Draughts from inside the splicer's body must not reach the arc. A wall hangs from the deck round the arc, and its foot stops 0.7 mm above a flat metal plinth. Please design the seal for that gap.

Centred on the arc, the plinth is 27 x 62 mm. The parts mounted on it fill 23 x 58 in the middle. The wall's foot is 1.4 wide, and its inner face encloses 23.7 x 58.7. The seal is fitted to the plinth before the deck comes down over it, and it must not push the deck up noticeably. There is no pressure to hold, only moving air. One per splicer, 1,200 a year.

Only moving air has to be stopped, so soft foam is enough, and it adds little force under the deck. At 1 mm thick it is squeezed to 0.7, or by 30 %, which also takes up small errors in the height of the wall.

The ring is 1.6 wide, slightly more than the wall's foot. Inside it measures 23.6 x 58.6 and clears the mounted parts by 0.3. Outside it is 26.8 x 61.8, so it stays on the plinth with 0.1 to spare all round. The corners are rounded, 1 inside and 2.6 outside, which keeps the width constant.

I have it laser-cut from sheet, since a flat ring needs no tool. It is bonded to the plinth so that it can't shift while the deck is lowered.

The part in FreeCAD (millimetres):

```python
"""Well gasket."""

import FreeCAD as App
import Part
from FreeCAD import Vector

WELL = (11.8, 29.3)


def well_block(height, more=0):
    x, y = WELL[0] + more, WELL[1] + more
    block = Part.makeBox(2 * x, 2 * y, height, Vector(-x, -y, 0))
    upright = [
        e for e in block.Edges
        if abs(e.Vertexes[0].Z - e.Vertexes[1].Z) > height / 2
    ]
    return block.makeFillet(1 + more, upright)


GASKET = (1.6, 1)  # foam, squeezed by 30 %

gasket = well_block(GASKET[1], GASKET[0]).cut(well_block(GASKET[1]))

result = gasket
Part.show(result)
```
